- Purpose: to hold loose silica gel on the floor of a desiccator cabinet, 1 kg or 1.4 litres of it, open to the air above.
- Datum: top of the clear floor pane, on which it stands loose.
- Round the pane, frame lips rise 3 mm. They leave an opening 244 mm wide and 292 mm deep.
- Above the lips there is room for 260 x 312 mm.
- An empty shelf at its lowest level passes 31.7 mm above the pane. Its full load of 10 kg bends it 3 mm lower. The next level is 17.4 mm higher.
- To take it out, the user lifts it over a sill 14 mm high and draws it forward, full, by its edge.
- It is washed in water and mild detergent, and must not carry moisture back into the cabinet.
- It sees -20 to +70 °C.
- The moulding presses take parts up to 600 mm long and 80 mm deep. We need 3,000 a year.

Height is short here, so the tray has to gain its volume from area. It measures 247 x 297 mm at the rim and 30 mm high, and holds about 1.9 L. The 1.4 L of gel then lies about 21 mm deep, with room to spare when the tray is carried.

A straight-sided box of that size would not pass between the frame lips. It would stand on them, 3 mm up, with only 1.5 mm of its base on each side lip and its floor hanging free. I therefore slope the walls by 10 degrees. The base shrinks to about 235 x 285 mm and rests on the pane, and the slope also frees the part from its mould.

The tray does not work with a shelf at the lowest level. Fully loaded, that shelf would sag to 28.7 mm, 1.3 mm below the rim. Even empty it bars the way out: over the sill the rim rises to 44 mm, 12.3 mm too high. The lowest level therefore stays free of shelves and their rails. I ask the designer of the four uprights, in whose slots the rails hang, to leave out the lowest slot in each, 10 mm wide and 4 mm high, so that no rail can be fitted there. At the next level up, a loaded shelf passes at 46.1 mm and clears the lifted tray by 2 mm.

I injection mould it in glass-filled PBT. Polyamide would soak up water in the wash and give it off in the cabinet; PBT takes up very little. The glass keeps the wide floor stiff when the tray is lifted by its edge.

Walls and floor are 2.4 mm. The inside edges are rounded, so gel and wash water run out.

The part in CadQuery (millimetres):

```python
"""Tray. It holds 1 kg of gel."""

import cadquery as cq

DRAFT = 0.5
TRAY_W, TRAY_D, TRAY_H, TRAY_T, TRAY_R, TRAY_RIM, TRAY_SLOPE = 247, 297, 30, 2.4, 12, 4, 10


def rounded(inset):
    """The tray's outline, drawn in by inset."""
    return (
        cq.Sketch()
        .rect(TRAY_W - 2 * inset, TRAY_D - 2 * inset)
        .vertices()
        .fillet(TRAY_R - inset)
    )


step = 1  # the rim's band stands out from the sloping wall
top = cq.Workplane("XY", origin=(0, 0, TRAY_H)).workplane(invert=True)

rim = top.placeSketch(rounded(0)).extrude(TRAY_RIM, taper=2 * DRAFT)
body = (
    top.placeSketch(rounded(step / 2))
    .extrude(TRAY_H, taper=TRAY_SLOPE)
    .faces("<Z")
    .edges()
    .fillet(2 * TRAY_T)
)
cavity = (
    top.placeSketch(rounded(step / 2 + TRAY_T))
    .extrude(TRAY_H - TRAY_T, taper=TRAY_SLOPE)
    .faces("<Z")
    .edges()
    .fillet(TRAY_T)
)

result = body.union(rim).cut(cavity)
```
